- Houses the seat-tilt switch at the tip of a wheelchair's arm, right in front of a hand grip.
- Datum: the axis of the grip's 22 mm post, on the top face of a flat steel plate. The plate ends 28 mm ahead and is 60 mm wide.
- M5 bolts through the plate at 12 mm behind and 18 mm ahead, 23 mm to each side.
- The rubber grip, up to 34 mm across, starts 47 mm above the plate.
- The rocker switch faces up, centred 32 mm ahead. It snaps into a 19 × 13 mm opening in a 2.5 mm panel, has a 23 × 17 mm bezel and reaches 18 mm down.
- Its lead leaves through the plate, 18 mm ahead.
- The grip's post takes the rider's pull, not this part.
- Rain and splashes. 300 a year.

The switch sits beyond the plate's end, so the housing has to overhang it. I make it 78 mm long, 34 mm wide and 47 mm high, up to the underside of the grip. It is open below only where the plate closes it, and the overhanging front has its own floor.

That makes the cavity larger than its opening, which a simple mould can't release. For 300 a year I print it in PA12 powder, which needs neither tool nor draft.

Walls are 2.5 mm, the thickness that the switch's barbs grip. A 3 mm flange, 60 mm wide, spreads to both sides for the four bolts, which stay reachable beside the box. The post passes through a 22.5 mm hole with 0.25 mm of clearance all round. Upper edges are rounded by 2.5 mm, for the fingers that rest there.

The model, in FreeCAD:

```python
"""Switch box. Bolted down by its flange, and open only where the plate closes it; holds the tilt rocker in front of the handle.
x runs forward along the arm, with the axis of the grip's post at x = 592, y = 0; the plate's top face is z = 0."""

import FreeCAD as App
import Part
from FreeCAD import Vector

CLEAR = {5: 5.5, 6: 6.6, 8: 9, 10: 10.2}
BOX_X, BOX_WIDTH, BOX_HEIGHT, HANDLE_X, ROCKER_X = (572, 650), 34, 47, 592, 624
BOX_BOLTS, BOX_FLANGE, HANDLE_PLATE_END = [(x, y) for x in (580, 610) for y in (-23, 23)], (60, 3), 620
HANDLE_D = 22
BOX_WALL = 2.5
ROCKER_HOLE = (19, 13)

(rear, front), wall = BOX_X, BOX_WALL
box = Part.makeBox(front - rear, BOX_WIDTH, BOX_HEIGHT, Vector(rear, -BOX_WIDTH / 2, 0))
box = box.makeFillet(2.5, [e for e in box.Edges if e.CenterOfMass.z > 1])

flange = Part.makeBox(HANDLE_PLATE_END - rear, BOX_FLANGE[0], BOX_FLANGE[1], Vector(rear, -BOX_FLANGE[0] / 2, 0))
flange = flange.makeFillet(6, [e for e in flange.Edges if e.BoundBox.ZLength > BOX_FLANGE[1] / 2])
box = box.fuse(flange).removeSplitter()

inner_width = BOX_WIDTH - 2 * wall
box = box.cut(Part.makeBox(front - rear - 2 * wall, inner_width, BOX_HEIGHT - 2 * wall,
                           Vector(rear + wall, -inner_width / 2, wall)))
box = box.cut(Part.makeBox(HANDLE_PLATE_END - rear - 2 * wall, inner_width, wall,
                           Vector(rear + wall, -inner_width / 2, 0)))

for x, y in BOX_BOLTS:
    box = box.cut(Part.makeCylinder(CLEAR[5] / 2, BOX_FLANGE[1] + 2, Vector(x, y, -1)))
box = box.cut(Part.makeCylinder(HANDLE_D / 2 + 0.25, BOX_HEIGHT + 2, Vector(HANDLE_X, 0, -1)))
box = box.cut(Part.makeBox(ROCKER_HOLE[0], ROCKER_HOLE[1], 10,
                           Vector(ROCKER_X - ROCKER_HOLE[0] / 2, -ROCKER_HOLE[1] / 2, BOX_HEIGHT - 5)))  # the rocker's panel cut-out

result = box.removeSplitter()
Part.show(result)
```
